- The part holds the upper ends of the two blade pivots of a folding drone propeller.
- Datum: the rotor's axis, and the top face of the washers over the blade roots; z up.
- Pivots: shoulder screws of 6 mm at x ±47. The undersides of their heads lie at z 3.4.
- Two pillars, 8 mm across, stand on the lower plate at x ±21 and end at z -3.6. M3 screws come up through them and reach 6 mm beyond.
- Blade roots, 26 mm round, swing about the pivots below z 0.
- Four M3 cap screws, with 5.5 mm heads, hold the propeller to the motor at (±8.1, ±8.1). They must come out upward with the propeller assembled.
- At 3,500 rpm each blade pulls outward with 1.7 kN, shared equally with the lower plate. Lift adds up to 11 N m of bending at each pivot, also shared.
- 1,800 a year, outdoors.

Pull on the pivots and access to the screws decide this plate. I mill it from 7075-T6, because the pivot holes must match the lower plate's and the section changes along its length.

The base is 3.3 mm thick, 0.1 mm less than the room under the pivot heads, with 26 mm round ends. Half the pull, 0.85 kN, on the 20 × 3.3 mm that is left beside the pivot's hole gives about 13 MPa. Against the lift, a rib 8 mm wide and 3.7 high runs along the top for 78 mm. A belly 3.6 mm deep lies underneath for 56 mm; it meets the pillars and gives their threads 7 mm of depth. It ends 6 mm short of the blade roots.

In the middle both sides are scalloped to a width of 10 mm, so the cap screws' heads pass with 0.4 mm to spare. The thin ends past the rib are the place to watch in a spin test.

The model, in CadQuery:

```python
"""Upper hub plate."""

import math
import cadquery as cq

TAP_DRILL = {2.5: 2.05, 3: 2.5, 4: 3.3, 5: 4.2}
PIVOT_R = 47
PIVOT_D = 6
HUB_END_D = 26
HUB_WAIST = 14
UPPER_T = 3.3
HUB_RIB, HUB_BELLY = (78, 8, 3.7), (56, 9, 3.6)  # length, width, height
HUB_SCALLOP = (34, 10, 7)  # length, the width that it leaves, radius: the hub's screws pass the upper plate
PILLAR_X = 21
PILLAR_THREAD = 7
PILLAR_DRILL = 8.5


def tan(degrees):
    return math.tan(math.radians(degrees))


def turned(section):
    """A round piece from its half section, as (radius, z) corners."""
    return cq.Workplane("XZ").polyline(section).close().revolve(360, (0, 0, 0), (0, 1, 0))


def tapped_hole(d, thread, drill):
    """A blind one, from z = 0 downward."""
    r = TAP_DRILL[d] / 2
    return turned([(0, 0), (d / 2, 0), (d / 2, -thread), (r, -thread), (r, -drill), (0, -drill - r / tan(59))])


PIVOTS, PILLARS = [(-PIVOT_R, 0), (PIVOT_R, 0)], [(-PILLAR_X, 0), (PILLAR_X, 0)]


def hub_blank():
    """The hub's outline with its inside corners rounded for the cutter."""
    ends = cq.Workplane("XY").pushPoints(PIVOTS).circle(HUB_END_D / 2).extrude(UPPER_T)
    return (
        cq.Workplane("XY")
        .rect(2 * PIVOT_R, HUB_WAIST)
        .extrude(UPPER_T)
        .union(ends)
        .edges("|Z")
        .filter(lambda e: abs(e.Center().y) > 1)
        .fillet(7)
    )


def scallops():
    length, left, radius = HUB_SCALLOP
    return (
        cq.Workplane("XY")
        .pushPoints([(0, side * (left / 2 + 10)) for side in (-1, 1)])
        .rect(length, 20)
        .extrude(UPPER_T)
        .edges("|Z")
        .fillet(radius)
    )


plate = (
    hub_blank()
    .cut(scallops())
    .faces(">Z")
    .workplane(origin=(0, 0, 0))
    .pushPoints(PIVOTS)
    .hole(PIVOT_D + 0.05)
)
rib = cq.Workplane("XY").workplane(offset=UPPER_T).slot2D(*HUB_RIB[:2]).extrude(HUB_RIB[2])
belly = cq.Workplane("XY").slot2D(*HUB_BELLY[:2]).extrude(-HUB_BELLY[2])
plate = plate.union(rib).union(belly)

pillar_hole = tapped_hole(3, PILLAR_THREAD, PILLAR_DRILL).rotate((0, 0, 0), (1, 0, 0), 180)
for x, y in PILLARS:
    plate = plate.cut(pillar_hole.translate((x, y, -HUB_BELLY[2])))

result = plate
```
